A toy's lifting platform stands on a two-stage scissor. Each stage crosses a wide inner link with an outer frame, which is made in two pieces so that it can close round the inner link's pins. Design the larger piece, with one side of the frame and the tie to the other. Origin at the crossing, x along the link, y across, in mm.

- Inner link: fills y ±8.15. Its 4.0 pin at x 0, and that of the next stage's inner link at x −15, reach y −11.3. The next link's end is round, with a 3.25 radius about its pin.
- The other side of the frame: starts at y 8.4, with a 2.0 hole, 1.7 deep, at x −20.2.
- Walls outside: y −11.55. In them, to y −13.9, is a track for a follower at x 19.5; its bearing face lies 1.7 from the follower's axis.
- Swing: 13 to 50 degrees. Up to 13 N on the follower, when the platform is pressed at its end.
- 120,000 a year.

Between the inner link and the outside wall there is 3.4 mm, so the side bar is 2.9 mm thick, with 0.25 mm free on either side. It is 6.5 mm high, which leaves 1.15 mm above and below the two 4.2 mm pin holes.

The tie is a wedge-shaped cross bar moulded in one with the side bar. It starts at x −18.9, which is 0.65 mm past the next link's round end. The tightest place comes at 50 degrees, where that link's straight side, 3.25 mm from its middle line, passes the tie's edge by 0.13 mm. Its pin can shift by 0.1 mm in the hole, which leaves 0.03 mm, less than mouldings vary, so the links as drawn can rub at the top of the swing. The tie must start at x −19.0 instead: the gap is then 0.24 mm, and the peg still stands wholly on the tie's end. A 1.9 mm peg on its end enters the other side's hole and is solvent-cemented.

The follower is a 3.2 mm pin, 2.3 mm long, moulded on the bar. Under 13 N at the middle of its length in the track, the root sees 13 × 1.3 mm / 3.2 mm³ = 5 MPa.

ABS serves as link, pin and bearing, with a film of toy-grade silicone grease on the pins and in the tracks; dry, ABS drags on ABS and the lift could stick. A straight mould drawn along y is enough, with the cross bar standing in the core.

The part in FreeCAD (millimetres):

```python
"""Link frame."""

import math
import FreeCAD as App
import Part
from FreeCAD import Vector

FINE_DRAFT = 0.6  # degrees, on deep faces and ribs
SLIP = 0.1  # round a piece that is laid in
CEMENT = 0.1  # a peg that is solvent-cemented is this much smaller than its hole
SHORT_ARM = 15.0
LONG_ARM = 19.5
LINK_R = 3.25
BAR_INNER = 8.4
BAR_OUTER = 11.3
PIN_END = 13.6
LINK_PIN_D, END_PIN_D = 4.2, 3.2
LINK_NOSE, CROSS_BAR_FROM, CROSS_PEG_AT, CROSS_PEG_D, CROSS_PEG_L = 22.2, 18.9, 20.2, 2.0, 1.7
LINK_BAR = [(LONG_ARM + LINK_R, -LINK_R, LINK_R - 0.05), (LONG_ARM + LINK_R, LINK_R, LINK_R - 0.05), (-17.4, LINK_R, 3), (-LINK_NOSE, 1.3, 1.5),
            (-LINK_NOSE, -1.3, 1.5), (-17.4, -LINK_R, 3)]


def taper(depth, degrees):
    return depth * math.tan(math.radians(degrees))


def outline(corners, y, inset=0):
    """The wire round the convex (x, z, radius) corners at y, its sides moved in by inset and its corners rounded."""
    points = [Vector(x, y, z) for x, z, r in corners]
    runs = []
    for k, corner in enumerate(corners):
        come = (points[k] - points[k - 1]).normalize()
        go = (points[(k + 1) % len(points)] - points[k]).normalize()
        turn = come.getAngle(go)
        inward = (go - come).normalize()
        tip = points[k] + inward * (inset / math.cos(turn / 2))
        if corner[2]:
            radius = corner[2] - inset
            reach = radius * math.tan(turn / 2)
            sag = radius * (1 / math.cos(turn / 2) - 1)
            runs.append([tip - come * reach, tip + inward * sag, tip + go * reach])
        else:
            runs.append([tip])
    edges = []
    for k, run in enumerate(runs):
        edges.append(Part.LineSegment(runs[k - 1][-1], run[0]).toShape())
        if len(run) > 1:
            edges.append(Part.Arc(*run).toShape())
    return Part.Wire(edges)


def pin(x, d, start, end, lead):
    """A round pin along y from start to end; lead chamfers its tip."""
    length = abs(end - start)
    way = Vector(0, math.copysign(1, end - start), 0)
    foot = Vector(x, start, 0)
    shank = Part.makeCylinder(d / 2, length - lead, foot, way)
    nose = Part.makeCone(d / 2, d / 2 - lead, lead, foot + way * (length - lead), way)
    return shank.fuse(nose)


# outer bar
bar = Part.Face(outline(LINK_BAR, -BAR_INNER)).extrude(Vector(0, BAR_INNER - BAR_OUTER, 0))
far = [e for e in bar.Edges if abs(e.CenterOfMass.y + BAR_OUTER) < 1e-4]
bar = bar.makeFillet(0.3, far)
for x in (-SHORT_ARM, 0):
    foot, way = Vector(x, -BAR_INNER, 0), Vector(0, -1, 0)
    bar = bar.cut(Part.makeCylinder(LINK_PIN_D / 2, BAR_OUTER - BAR_INNER, foot, way))
    bar = bar.cut(Part.makeCone(LINK_PIN_D / 2 + 0.2, LINK_PIN_D / 2, 0.2, foot, way))
end_pin = pin(LONG_ARM, END_PIN_D, -BAR_OUTER, -PIN_END, 0.3)

# cross bar: the nose end of the link bar, narrowing towards +y
(x0, z0, _), (x1, z1, _) = LINK_BAR[2:4]
half = z0 + (z1 - z0) * (-CROSS_BAR_FROM - x0) / (x1 - x0)
nose = [(-CROSS_BAR_FROM, -half, 0), (-CROSS_BAR_FROM, half, 0), LINK_BAR[3], LINK_BAR[4]]
cross_bar = Part.makeLoft([outline(nose, -BAR_INNER),
                           outline(nose, BAR_INNER, taper(2 * BAR_INNER, FINE_DRAFT))], True, True)
cross_peg = pin(-CROSS_PEG_AT, CROSS_PEG_D - CEMENT, BAR_INNER, BAR_INNER + CROSS_PEG_L - SLIP, 0.2)

frame = bar.multiFuse([end_pin, cross_bar, cross_peg]).removeSplitter()

result = frame
Part.show(result)
```
